Lower housing half of a 300 g children's story player, used indoors; 50,000 a year. Positions are x/y/z in mm: from the middle, to the back, up from the table.

- Upper shell: 90 wide, y −37 to 62, plan corners R22 front, R30 rear. Its edge runs at z 12.5 in front, slopes 33° off vertical through y −1, z 45, and ends at z 69.5. Inside is a step 1.05 in, 2.2 high. Its screw bosses (2.6×8, from below): ±22/−21/8, ±22/43/64.
- Feet, Ø9.2, plug these screw holes.
- Frame on z 8.5, 2.2 screws: ±25/10, ±19/26, ±35.6/−20.3.
- Cell Ø18.6×68 along x at 0/−7/14.6.
- Port board on z 16, screws ±12/39. At the back: USB plug 12.5×6.5 at x 0, z 19.2, socket 8.9×3.3, mouth y 60.2; room for the headphone plug's body Ø9.6, socket Ø5, at −11.5, 20.1; key 7×4.6 at 11.5, 21.6.
- Ø33 speakers face both sides at y 27.5, z 29.5.
- Knob necks Ø12.4 along x at y −1, z 45, lowered in from above; 90 N outward on their inner flanges, Ø26 at x ±40 to ±42; 70 N down on a knob.
- Parcel shock 100 g.

Everything heavy stands on this shell, and at 50,000 a year it is injection moulded in ABS. The wall is 2.2 mm at the rear rim and thickens downward with 0.6° of draft; the floor is 2.3 mm.

A lip 2 mm high enters the upper shell's step with 0.1 mm of play. The knobs' notches are half of a 13.4 mm hole, 0.5 mm clear of the necks, and open upward so that the knobs drop in. The wall beside them stops the flanges, and their round bottoms catch a neck that is pressed down.

The case screws run up wells with 2 mm ends, and a shallow recess below each takes the foot. Saddles and end stops hold the cell, and drafted bosses carry frame and port board. Two ribs support the port board from below near the sockets, where a plug can lever it down.

Outside the back wall, a recess 1.7 mm deep lets the plugs' bodies reach their sockets. Round the headphone socket it narrows from 9.6 to 9.5 mm, so it takes plug bodies up to 9.4 mm. Grille holes are open only in front of the speakers; beside them they are 1.3 mm dimples, which keep the wall shut. Side slides form the grilles and a rear slide the ports. The outside walls stand upright without draft, so these slides must form the whole sides and back, or the walls scrape as they leave the mould.

The part in CadQuery (millimetres):

```python
"""Lower shell."""

from math import cos, hypot, radians, sin, sqrt, tan
import cadquery as cq

HALF, FRONT, BACK, BOTTOM, TOP = 45, -37, 62, 0.5, 86.5
FRONT_R = 22
BACK_R = 30
BOTTOM_R = 13
WALL, FLOOR, DRAFT = 2.2, 2.8, 0.6  # wall, inside of the floor, draft of deep faces
LEAN, FACE_Y, FACE_Z = 33, -21, 56
SIN, COS = sin(radians(LEAN)), cos(radians(LEAN))
KNOB_Y = -1
KNOB_Z = 45
SEAM_LOW = 12.5
SEAM_HIGH = 69.5
SEAM_LOW_R = 30
SEAM_HIGH_R = 20
SEAM_DEPTH = (KNOB_Y - FACE_Y) * COS - (KNOB_Z - FACE_Z) * SIN  # the seam's slope runs through the knobs' axis; this is its distance behind the player's sloping front, which leans alike and passes through FACE_Y, FACE_Z
LIP_HEIGHT = 2
LIP_INSET = 1.15
KNOB_HOLE, KNOB_WAY_FLARE = 13.4, 2  # both shells close round each knob's neck, and take a pull or a knock once its play is used up
GRILLE_Y, GRILLE_Z, GRILLE_PITCH, GRILLE_HOLE, GRILLE_EDGE_HOLE = -0.5, 14, 4, 2, 1.3
GRILLE_FIRST = [0, 0, 1, 4, 5, 5, 6, 6, 6, 6, 6, 7]  # first column of each row, from the bottom
GRILLE_LAST = 12  # how far the holes run round the rear corner
DIMPLE, CORNER_DRAFT = 1.3, 12  # holes beside the speaker are blind; round the rear corner they taper, which blunts their edges
PILOT = 1.75
BOSS_D = 4.8
FRONT_WELLS, FRONT_WELL_TOP = [(x, -21) for x in (-22, 22)], 8
REAR_WELLS, REAR_WELL_TOP = [(x, 43) for x in (-22, 22)], 64
WELL_D = 6.6
WELL_WALL = 1.5
WELL_FLOOR = 2
WELL_DRAFT = 0.55
FOOT_D = 9.2
FOOT_SUNK = 1
FRAME_Z = 8.5
FRAME_SCREWS = [(side * x, y) for side in (-1, 1) for x, y in ((25, 10), (19, 26))]
TOE_X = 35.6
TOE_Y = -20.3
TOE_SCREWS = [(side * TOE_X, TOE_Y) for side in (-1, 1)]
SPEAKER_Y = 27.5
SPEAKER_Z = 29.5
SPEAKER_RIM = 33
CELL_D = 18.6
CELL_LENGTH = 68
CELL_Y = -7
CELL_Z = 14.6
SADDLE_X = 27
BOARD_T = 1.6
PORT_Z = 16
PORT_BACK = 59
PORT_SCREWS = [(-12, 39), (12, 39)]
USB_MOUTH = 60.2
USB_SIZE = (8.94, 3.26)
USB_PLUG = (12.5, 6.5)
JACK_X = -11.5
JACK_UP = 2.5
JACK_NOSE = 5
JACK_PLUG = 9.6
POWER_X = 11.5
POWER_UP = 4
POWER_KEY = (7, 4.6)
PORT_TOP = PORT_Z + BOARD_T


def peg(diameter, start, end, draft=DRAFT):
    """A round boss or cored hole along z: so wide at its start, and narrower toward its end."""
    length = abs(end - start)
    return cq.Solid.makeCone(
        diameter / 2,
        diameter / 2 - length * tan(radians(draft)),
        length,
        cq.Vector(0, 0, start),
        cq.Vector(0, 0, 1 if end > start else -1),
    )


def pilot(diameter, start, end):
    """The hole for a thread-forming screw, with its lead-in."""
    return peg(diameter, start, end, 0.5).fuse(peg(diameter + 0.5, start, start + (0.5 if end > start else -0.5), 35))


def at(points, shape):
    """Copies of a shape at points of the XY plane."""
    return cq.Workplane("XY").pushPoints(points).eachpoint(lambda loc: shape.moved(loc))


def plan(inset):
    """The body's outline seen from above."""
    return (
        cq.Sketch()
        .push([(0, (FRONT + BACK) / 2)])
        .rect(2 * (HALF - inset), BACK - FRONT - 2 * inset)
        .reset()
        .vertices("<Y")
        .fillet(FRONT_R - inset)
        .reset()
        .vertices(">Y")
        .fillet(BACK_R - inset)
        .reset()
    )


def prism(inset):
    """The plan, drawn up through the whole body."""
    return cq.Workplane("XY", origin=(0, 0, -30)).placeSketch(plan(inset)).extrude(130)


def below_seam(shift=0.0):
    """All that lies on the lower shell's side of the seam, or of a line so far above it."""
    low, high = [(FACE_Y + (SEAM_DEPTH - shift + (z + shift - FACE_Z) * SIN) / COS, z + shift) for z in (SEAM_LOW, SEAM_HIGH)]
    return (
        cq.Workplane("YZ", origin=(-120, 0, 0))
        .polyline([(-120, -60), (140, -60), (140, high[1]), high, low, (-120, low[1])])
        .close()
        .extrude(240)
        .edges(cq.selectors.NearestToPointSelector((0, *low)))
        .fillet(SEAM_LOW_R - shift)
        .edges(cq.selectors.NearestToPointSelector((0, *high)))
        .fillet(SEAM_HIGH_R + shift)
    )


def knob_way(way):
    """A shell's half of the holes for the knobs' necks. It opens straight up (1) or down (-1), as the shells close, and the knobs hide it"""
    radius, reach = KNOB_HOLE / 2, 25
    mouth = radius + reach * tan(radians(KNOB_WAY_FLARE))
    return (
        cq.Workplane("YZ", origin=(-2 * HALF, KNOB_Y, KNOB_Z))
        .circle(radius)
        .extrude(4 * HALF)
        .polyline([(-radius, 0), (radius, 0), (mouth, way * reach), (-mouth, way * reach)])
        .close()
        .extrude(4 * HALF)
    )


def base_room(grow=0.0):
    """The room inside the lower shell, or one so much wider."""
    rim = SEAM_HIGH + LIP_HEIGHT
    return (
        cq.Workplane("XY", origin=(0, 0, rim + 5))
        .placeSketch(plan(WALL - grow - 5 * tan(radians(DRAFT))))
        .extrude(-(rim + 5 - FLOOR), taper=DRAFT)
        .faces("<Z")
        .edges()
        .fillet(BOTTOM_R - 2.5)
    )


def grille_holes():
    """The holes of the right grille: open in front of the speaker, blind beside it, smaller along the border."""
    spots = {(column, row) for row, first in enumerate(GRILLE_FIRST) for column in range(first, GRILLE_LAST + 1)}
    for column, row in sorted(spots):
        y, z = GRILLE_Y + column * GRILLE_PITCH, GRILLE_Z + row * GRILLE_PITCH
        inner = {(column - 1, row), (column + 1, row), (column, row - 1), (column, row + 1)} <= spots
        skin = HALF - BACK_R + sqrt(BACK_R**2 - max(y - BACK + BACK_R, 0) ** 2)
        depth = 5 if hypot(y - SPEAKER_Y, z - SPEAKER_Z) < SPEAKER_RIM / 2 - 1 else DIMPLE
        draft = CORNER_DRAFT if depth == DIMPLE and y > BACK - BACK_R + GRILLE_PITCH else 1
        hole = peg((GRILLE_HOLE if inner else GRILLE_EDGE_HOLE) + 2 * tan(radians(draft)), 1, -depth, draft)
        yield hole.moved(cq.Location(cq.Plane((skin, y, z), (0, 1, 0), (1, 0, 0))))


def well(top):
    """The way for a case screw: the foot's recess, the shaft for the driver and the hole for the shank."""
    return peg(FOOT_D + 0.2, BOTTOM, BOTTOM + FOOT_SUNK, 3).fuse(peg(WELL_D, BOTTOM + FOOT_SUNK, top - WELL_FLOOR, WELL_DRAFT), peg(2.9, top - WELL_FLOOR, top))


back = cq.Plane((0, BACK, PORT_TOP), (1, 0, 0), (0, -1, 0))
shell = (
    cq.Workplane("XY", origin=(0, 0, BOTTOM))
    .placeSketch(plan(0))
    .extrude(TOP)
    .faces("<Z")
    .edges()
    .fillet(BOTTOM_R)
    .intersect(below_seam(LIP_HEIGHT))
    .cut(prism(-1).cut(prism(LIP_INSET)).cut(below_seam()))  # leaves the lip
    .cut(base_room())
    .cut(knob_way(1))
)

# Wells for the case screws, closed by the feet
for wells, top in ((FRONT_WELLS, FRONT_WELL_TOP), (REAR_WELLS, REAR_WELL_TOP)):
    shell = shell.union(at(wells, peg(WELL_D + 2 * WELL_WALL, FLOOR - 0.6, top, WELL_DRAFT)))
    shell = shell.cut(at(wells, well(top)))

# Bosses for the frame and the port board
for screws, root, floor, top in ((FRAME_SCREWS, FLOOR - 0.5, FLOOR, FRAME_Z), (TOE_SCREWS, FLOOR + 0.1, FLOOR + 0.6, FRAME_Z), (PORT_SCREWS, FLOOR - 0.5, FLOOR, PORT_Z)):
    shell = shell.union(at(screws, peg(BOSS_D + 0.2, root, top)))
    shell = shell.cut(at(screws, pilot(PILOT, top, floor)))

# Saddles and end stops for the cell, ribs under the ports
inside = (
    cq.Workplane("XY", origin=(0, 0, BOTTOM + 1))
    .placeSketch(plan(1.5))
    .extrude(TOP)
    .faces("<Z")
    .edges()
    .fillet(BOTTOM_R - 1.3)
)
cell = (
    cq.Workplane("YZ", origin=(-CELL_LENGTH / 2, CELL_Y, CELL_Z))
    .circle(CELL_D / 2 + 0.15)
    .extrude(CELL_LENGTH)
)
supports = (
    cq.Workplane("XY", origin=(0, 0, FLOOR - 0.5))
    .pushPoints([(x, CELL_Y + 1) for x in (-SADDLE_X, SADDLE_X)])
    .rect(1.4, CELL_D + 0.6)
    .pushPoints([(side * (CELL_LENGTH / 2 + 5.4), CELL_Y) for side in (-1, 1)])
    .rect(9.6, 1.4)
    .extrude(CELL_Z - FLOOR - 3, taper=DRAFT)
    .pushPoints([(x, PORT_BACK - 1) for x in (-6, 6)])
    .rect(1.5, 7)
    .extrude(PORT_Z - FLOOR + 0.5, taper=DRAFT)
    .cut(cell)
    .intersect(inside)
)
shell = shell.union(supports)

# USB-C socket, headphone jack and power key in the back
ports = (
    cq.Workplane(back)
    .pushPoints([(0, USB_SIZE[1] / 2)])
    .slot2D(USB_SIZE[0] + 0.5, USB_SIZE[1] + 0.5)
    .pushPoints([(JACK_X, JACK_UP)])
    .circle(JACK_NOSE / 2 + 0.25)
    .pushPoints([(POWER_X, POWER_UP)])
    .slot2D(POWER_KEY[0] + 0.5, POWER_KEY[1] + 0.5)
    .extrude(3.2, taper=DRAFT)
)
plug_right = USB_PLUG[0] / 2 + 0.25
plug_depth = BACK - USB_MOUTH - 0.1
usb_plug = (
    cq.Workplane(back)
    .placeSketch(
        cq.Sketch()
        .push([((plug_right + JACK_X) / 2, USB_SIZE[1] / 2)])
        .rect(plug_right - JACK_X, USB_PLUG[1] + 0.5)
        .reset()
        .vertices()
        .fillet(0.8)
        .reset()
    )
    .extrude(plug_depth, taper=2)
)
jack_plug = (
    cq.Workplane(back)
    .pushPoints([(JACK_X, JACK_UP)])
    .circle(JACK_PLUG / 2)
    .extrude(plug_depth, taper=2)
)
shell = shell.cut(ports).cut(usb_plug).cut(jack_plug)

holes = list(grille_holes())
shell = shell.cut(cq.Workplane("XY").newObject(holes + [hole.mirror("YZ") for hole in holes]))  # the left grille mirrors the right

result = shell
```
